Needed: the driven pulley that turns a ball screw nut in a robot's lift. It hangs under the nut, and a 20 mm shaft slides through both. Datum: the nut's lower end face, z = 0, on the shaft's axis.
- Nut: 39 mm outside, with four M3 threads, 7 mm deep, on a 30 mm circle at 45°.
- Belt: 3GT, 3 mm pitch, 9 mm wide, running from z −10 to z −1. It comes from a 32-tooth motor pulley with flanges at z −11 and z 0; the reduction is 1.5:1.
- From z 2 upward, the nut stands in a 48 mm hole in a fixed plate.
- Another pulley turns below z −13.5.
- Peak torque 1.4 N m, both ways, up to 3,600 rpm.
- At assembly, nut and pulley are lowered together into the waiting belt loop.
- 1,200 a year.

A ratio of 1.5 from 32 teeth gives 48 teeth, or 45.1 mm over the teeth. That is less than the 48 mm hole, so the pulley's upper end, at z 2, cannot rub on the fixed plate.

The pulley has no flanges, because it must enter a belt loop that already hangs in place. The motor pulley's flanges guide the belt. The tooth ends are chamfered to lead it on. The 13.5 mm body leaves 3 mm above the belt and 1.5 mm below it, because the belt can sink 1 mm, onto the motor pulley's lower flange: over the end of a 12.5 mm body it would then hang by 0.5 mm. To the pulley underneath, 2 mm remain.

A 39.04 mm recess, 2 mm deep, centres the pulley on the nut. Four M3 screws from below carry the torque: 1.4 / 0.015 = 93 N shared between them, which friction under the heads can hold. The heads are sunk 4.3 mm, so nothing stands out toward the pulley underneath. That leaves 7.2 mm to clamp, and screws 12 mm long reach 4.8 mm into the nut. The 22 mm bore clears the shaft by 1 mm all round.

It is turned from toothed 6061 bar. The teeth come with the bar, and only bore, recess, ends and screw holes remain to be cut.

The model, in CadQuery:

```python
"""Screw nut pulley. Here z = 0 is its lower end, 11.5 mm below the nut's end face."""

import math
import cadquery as cq

FIT = 0.04
LEAD_IN = 0.5
CLEAR = {3: 3.4, 4: 4.5, 5: 5.5, 6: 6.6, 8: 9}

SCREW_NUT_D = 39
BELT_PITCH, PITCH_LINE, BELT_BACK = 3, 0.38, 1.27
TOOTH_H, TOOTH_TIP_R, TOOTH_FLANK_R, TOOTH_OFFSET, TOOTH_ROOT_R, GROOVE_PLAY = 1.14, 0.85, 1.52, 0.61, 0.25, 0.01

# carries the belt even when that rests on the motor pulley's lower flange
LIFT_WHEEL_TEETH, LIFT_WHEEL_WIDTH, LIFT_WHEEL_BORE = 48, 13.5, 22
LIFT_WHEEL_D = round(LIFT_WHEEL_TEETH * BELT_PITCH / math.pi - 2 * PITCH_LINE, 2)
LIFT_WHEEL_PILOT = 2


def tooth(grow=0):
    """A 3GT tooth that stands on x = 0 and points to -x, or the groove that is that much wider."""
    tip, flank = TOOTH_TIP_R + grow, TOOTH_FLANK_R + grow
    slant = math.asin(TOOTH_OFFSET / (TOOTH_FLANK_R - TOOTH_TIP_R))
    x, y, half = TOOTH_TIP_R - TOOTH_H - tip * math.cos(slant), tip * math.sin(slant), flank - TOOTH_OFFSET
    return (
        cq.Workplane("XY")
        .moveTo(0, half)
        .radiusArc((x, y), -flank)
        .threePointArc((-TOOTH_H - grow, 0), (x, -y))
        .radiusArc((0, -half), -flank)
        .lineTo(BELT_BACK / 2, -half)
        .lineTo(BELT_BACK / 2, half)
        .close()
        .val()
    )


toothed_section = (
    cq.Sketch()
    .circle(LIFT_WHEEL_D / 2)
    .parray(LIFT_WHEEL_D / 2, 0, 360, LIFT_WHEEL_TEETH)
    .face(tooth(GROOVE_PLAY), mode="s")
    .reset()
    .vertices()
    .filter(lambda v: math.hypot(v.X, v.Y) > LIFT_WHEEL_D / 2 - 0.01)
    .fillet(TOOTH_ROOT_R)
)

# (diameter, z) along the outside and the bore
LIFT_WHEEL_PROFILE = [
    # Clears the teeth, and chamfers their ends for the belt.
    (LIFT_WHEEL_D - 2 * LEAD_IN, 0),
    (LIFT_WHEEL_D + 0.2, LEAD_IN + 0.1),
    (LIFT_WHEEL_D + 0.2, LIFT_WHEEL_WIDTH - LEAD_IN - 0.1),
    (LIFT_WHEEL_D - 2 * LEAD_IN, LIFT_WHEEL_WIDTH),
    (SCREW_NUT_D + 1, LIFT_WHEEL_WIDTH),
    (SCREW_NUT_D + FIT, LIFT_WHEEL_WIDTH - LEAD_IN),
    (SCREW_NUT_D + FIT, LIFT_WHEEL_WIDTH - LIFT_WHEEL_PILOT),
    (LIFT_WHEEL_BORE, LIFT_WHEEL_WIDTH - LIFT_WHEEL_PILOT),
    (LIFT_WHEEL_BORE, 0),
]

turned = (
    cq.Workplane("XZ")
    .polyline([(d / 2, z) for d, z in LIFT_WHEEL_PROFILE])
    .close()
    .revolve(360, (0, 0), (0, 1))
)

# Turned from toothed bar.
result = (
    cq.Workplane("XY")
    .placeSketch(toothed_section)
    .extrude(LIFT_WHEEL_WIDTH)
    .intersect(turned)
    .faces("<Z")
    .workplane(origin=(0, 0, 0))
    .polarArray(30 / 2, 45, 360, 4)
    .cboreHole(CLEAR[3], 6, 4.3)
)
```
